Design the rotor shaft of a robot joint; it turns at up to 3,000 rpm and a slowly turning tube 17 mm across passes through it. From its front end it carries, in mm: a 25 bore bearing at 0 to 7; a reducer's wave generator, 29 bore, at 8.5 to 28.5; the lip of a 32 mm grease seal at 31.5 to 35.5; a motor rotor, 51 bore, at 41.5 to 62.5; a second 25 bore bearing at 69.5 to 76.5, which must hold 120 N of thrust both ways; a brake star, 24 bore and 4 thick, at 79.5; and a thin encoder ring of 24 bore above it. A circuit board begins at 88.5. The star sits on a spring band, 3 wide, that slips at 2 N m. 90 shafts a year.

Torque is no problem here: at the thinnest section, 22.6 mm outside and 19 inside, 2 N m give 2,000 / 1,134 = 1.8 MPa. What counts is that all seats run true and that the seal does not wear its track. Hence C45 steel, turned from bar in two chuckings. The 32 mm track is then induction-hardened and ground.

The 19 mm bore leaves 1 mm round the tube. Diameters rise from the front to a 55 mm collar behind the rotor, so wave generator and rotor slide on from the front and are bonded, the rotor against the collar.

Behind it the shaft steps down. The rear bearing is pressed against a 27.4 mm shoulder, and a snap ring in a groove holds its other side. A shallow groove keeps the star's spring band in place. It is 3.2 mm wide, from 79.9 to 83.1 mm; at 3.0 mm it would be no wider than the band, and a band slightly over size wouldn't go in. The shaft ends at 86.5 mm, 2 mm short of the board.

CAD program (OpenSCAD, mm):

```openscad
/* Large rotor shaft, its front end down, at z = 7.5. Hollow; from below: front bearing, wave generator, hardened track of the shaft seal, rotor, rear bearing between shoulder and snap ring, brake star and encoder ring. */

$fn = 96;

// bearings: bore, outer diameter, width
wave = 29;
wave_z = [16, 36];
stack = [51, 17];  // 85 x 17 motor
rotor_bore = 51;
floor_z = 76;
front = [25, 37, 7];
rear = [25, 37, 7];
shaft_bore = 19;
star = [24, 34];
lip_seal = 32;
rear_t = 5;
post_l = 15;

STAR_T = 4;
WAVE_H = 1.5;
FRONT_FLOOR = 6;
SNAP_GROOVE = 1.3;
SNAP_DEPTH = 0.4;
SLIP_T = 0.7;
BOND = 0.03;
LEAD = 0.5;

front_z = FRONT_FLOOR + WAVE_H;  // the front rotor bearing stands on the wave washer
front_top = front_z + front[2];
stack_top = stack[0] + stack[1];
flange_top = floor_z + rear_t;
rear_z = floor_z + 1;
rear_top = rear_z + rear[2];
star_z = rear_top + 3;
board_z = flange_top + post_l;
shaft_groove = rear[0] - 2 * SNAP_DEPTH;

front_r = front[0] / 2 + 0.005;
wave_r = (wave - BOND) / 2;
rotor_r = (rotor_bore - BOND) / 2;
rear_r = rear[0] / 2 + 0.005;
star_r = star[0] / 2 - 0.05;
low = front_z;
high = board_z - 2;
bore = shaft_bore / 2;
step = min(wave_r, front_r + 1.5);
track = lip_seal / 2;

// A ring on the z axis.
module ring(d, low, high, bore) {
    rotate_extrude()
        translate([bore / 2, low])
            square([(d - bore) / 2, high - low]);
}

module shaft() {
    difference() {
        rotate_extrude()
            polygon([
                [bore, low],
                [front_r - 0.3, low],
                [front_r, low + 0.3],
                [front_r, front_top],
                [step, front_top],
                [wave_r, wave_z[0] - 1],
                [wave_r, wave_z[1]],
                [track - LEAD, wave_z[1]],
                [track, wave_z[1] + 2 * LEAD],
                [track, stack[0] - 2],
                [rotor_r - LEAD, stack[0] - 2],
                [rotor_r, stack[0] - 2 + LEAD],
                [rotor_r, stack_top + 2],
                [rotor_r + 2, stack_top + 2],
                [rotor_r + 2, stack_top + 4],
                [rear_r + 1.2, stack_top + 4],
                [rear_r + 1.2, rear_z],
                [rear_r, rear_z],
                [rear_r, star_z - 0.2],
                [rear_r - 0.2, star_z],
                [star_r, star_z],
                [star_r, high - 0.3],
                [star_r - 0.3, high],
                [bore, high]
            ]);
        ring(star[1], rear_top, rear_top + SNAP_GROOVE, shaft_groove);
        // groove of the tolerance ring, 0.2 wider than the ring
        ring(star[1], star_z + 0.4, star_z + STAR_T - 0.4, star[0] - 2 * SLIP_T);
    }
}

shaft();
```
